A robotic mower's nose rests on two trailing casters. This part joins the wheel to the swivelling stem. Datum: the swivel axis; x is the trailing direction, heights from the ground, mm.
- Wheel: 92 across, 30 wide, axle at x = 28, height 46. Its bearings' inner rings end 20 to each side of the middle.
- Axle pin: 7.9 thick, with 49.3 between head and clip.
- Stem: steel, knurled to 11.98, pressed in from height 92 to 113.5, where a 17 collar begins.
- Spring: bore 21.2, outside 24, round the stem. It pushes down at height 104 with 5.5 N.
- The frame's plate lies above, at height 110.5, with a hole 29.7 across round the stem.
- Load 50 N up at the wheel, in any direction of travel; wet grass and grit.
- 120,000 a year.

The wheel's 50 N acts 28 mm behind the stem, so the joint to the stem matters most. It has to resist 1.4 N m. The stem sits 21.5 mm deep, which gives a peak pressure of about 1.5 MPa in the bore, low for glass-filled nylon.

The boss round it is 20.4 mm across. Above the fork's roof it centres the spring; below, it ends 2.5 mm clear of the tyre. A rib ties it to both cheeks.

The cheeks are 4 mm thick and stand 40.4 mm apart at the axle, which leaves 0.2 mm at each bearing ring. They measure 48.4 mm over the outside, inside the pin's 49.3 mm. They lean apart downward by 0.6°, so the core draws straight out, and their lower edge swings back to follow the trail. Axle holes of 8.2 mm are formed by slides. The stem's bore is cored, then drilled to 11.9 mm, since a drafted hole would grip at one end only.

CAD program (build123d, mm):

```python
"""Caster fork."""

import math
from itertools import accumulate
from build123d import *

TRAIL = 28
CASTER_R = 46
SWIVEL_ZS = (120, 150)
SWIVEL_HUB = 1.5
SWIVEL_CAP_T = 2
STEM_D = 11.9
STEM_Z0 = 92
STEM_COLLAR_T = 3
STEM_TOP_STOP = SWIVEL_ZS[0] - SWIVEL_HUB - SWIVEL_CAP_T
STEM_COLLAR_Z = STEM_TOP_STOP - STEM_COLLAR_T
FORK_Y, FORK_T, FORK_Z, FORK_BOSS = 20.2, 4, 104, 20.4
FORK = [(-15.8, FORK_Z, 3), (-16, 92, 6), (TRAIL - 9, CASTER_R - 12, 9), (TRAIL + 13, CASTER_R - 12, 9), (TRAIL - 4, FORK_Z, 8)]  # its side (x, z, radius)


def tan(angle):
    return math.tan(math.radians(angle))


def upright(half):
    """A polygon (u, v, radius) from its half at +u."""
    return half + [(-u, v, r) for u, v, r in half[::-1]]


def rect(x, y, length, width, r=0):
    return [(x + i * length / 2, y + j * width / 2, r) for i, j in ((-1, -1), (1, -1), (1, 1), (-1, 1))]


def outline(corners, inset=0, z=0):
    """A polygon (x, y, radius) with round corners, moved inward by inset."""
    points = [Vector(x, y, z) for x, y, _ in corners]
    turn = math.copysign(1, sum(a.cross(b).Z for a, b in zip(points, points[1:] + points[:1])))
    ends = []
    for k, (point, (*_, r)) in enumerate(zip(points, corners)):
        come, go = (point - points[k - 1]).normalized(), (points[(k + 1) % len(points)] - point).normalized()
        normals = [Vector(-way.Y, way.X) * turn for way in (come, go)]
        point = point + (normals[0] + normals[1]) * (inset / (1 + normals[0].dot(normals[1])))
        r = r and max(r - inset * math.copysign(1, come.cross(go).Z * turn), 0.3)
        half = math.acos(come.dot(go)) / 2
        ends.append((point - come * r * math.tan(half), point + (go - come).normalized() * r * (1 / math.cos(half) - 1), point + go * r * math.tan(half), r))
    edges = []
    for (a, middle, b, r), (following, *_) in zip(ends, ends[1:] + ends[:1]):
        edges += ([Edge.make_three_point_arc(a, middle, b)] if r else []) + [Edge.make_line(b, following)]
    return Wire(edges)


def ring(half, steps=None):
    """A smooth closed curve through its half at +y."""
    steps = steps or [0, *accumulate((b - a).length for a, b in zip(half, half[1:]))]
    return Wire([Edge.make_spline([Vector(p.X, side * p.Y, p.Z) for p in half], [(0, side, 0), (0, -side, 0)], parameters=steps, scale=False) for side in (1, -1)])


def headings(half):
    """The way that such a curve runs at each of its stations."""
    inner = [((b - a).normalized() * (c - b).length + (c - b).normalized() * (b - a).length).normalized() for a, b, c in zip(half, half[1:], half[2:])]
    return [Vector(0, 1, 0), *inner, Vector(0, -1, 0)]


def curve(stations, inset=0, z=0):
    """A level smooth outline through stations (x, y), moved inward by inset."""
    half = [Vector(x, y, z) for x, y in stations]
    steps = [0, *accumulate((b - a).length for a, b in zip(half, half[1:]))]
    return ring([p + Vector(way.Y, -way.X) * inset for p, way in zip(half, headings(half))], steps)


def tiers(shape, *levels, at=Plane.XY):
    """A solid through levels (inset, z) of one polygon or smooth outline."""
    draw = outline if len(shape[0]) == 3 else curve
    return Solid.make_loft([at * draw(shape, inset, z) for inset, z in levels], ruled=True)


def prism(shape, z0, z1, inset=0, draft=1, at=Plane.XY):
    """The outline at z0, drawn to z1 and narrowing on its way by the draft."""
    return tiers(shape, (inset, z0), (inset + abs(z1 - z0) * tan(draft), z1), at=at)


def peg(d, z0, z1, draft=1):
    """A round pin or hole, d across at z0 and narrowing toward z1."""
    base = Plane((0, 0, z0), x_dir=(1, 0, 0), z_dir=(0, 0, z1 - z0))
    return Solid.make_cone(d / 2, d / 2 - abs(z1 - z0) * tan(draft), abs(z1 - z0), base) if draft else Solid.make_cylinder(d / 2, abs(z1 - z0), base)


def rib(a, b, z0, z1, t=2, draft=0.5):
    """A rib from a to b (x, y), t thick at its root z0."""
    (xa, ya), (xb, yb) = a, b
    place = Location(((xa + xb) / 2, (ya + yb) / 2, 0), math.degrees(math.atan2(yb - ya, xb - xa)))
    return place * prism(rect(0, 0, math.dist(a, b), t), z0, z1, 0, draft)


FROM_LEFT = Plane.XZ  # sketch (x, z); depth runs toward -y
FROM_REAR = Plane.YZ  # sketch (y, z); depth runs toward +x


def sideways(x, z, side):
    """A frame at (x, z) whose own z points out of one side."""
    return Location((x, 0, z), (-90 * side, 0, 0))


def flank(shape, side, y0, y1, inset=0, draft=0):
    """An outline (x, z) drawn across one side, from y0 to y1 off the middle."""
    return prism(shape, -side * y0, -side * y1, inset, draft, FROM_LEFT)


def fork_body(wall):
    """The fork seen from the front, FORK_Y inside at the axle."""
    half = FORK_Y + FORK_T - wall
    low, high = half + 26 * tan(0.6), half - (FORK_Z - wall - CASTER_R) * tan(0.6)
    return prism(upright([(low, CASTER_R - 26, 0), (high, FORK_Z - wall, 7 - wall)]), -30, 60, 0, 0, FROM_REAR)


with BuildPart() as fork:
    add(fork_body(0) & flank(FORK, 1, -30, 30))
    add(fork_body(FORK_T), mode=Mode.SUBTRACT)
    add([peg(FORK_BOSS, FORK_Z - 1, STEM_COLLAR_Z), peg(FORK_BOSS, FORK_Z - 1, STEM_Z0 - 1), rib((0, -FORK_Y - 1), (0, FORK_Y + 1), FORK_Z - 2, STEM_Z0, 2.6, 1)])
    add([peg(STEM_D, STEM_Z0 - 2, STEM_COLLAR_Z, 0), sideways(TRAIL, CASTER_R, 1) * peg(8.2, -30, 30, 0)], mode=Mode.SUBTRACT)

result = fork.part
```
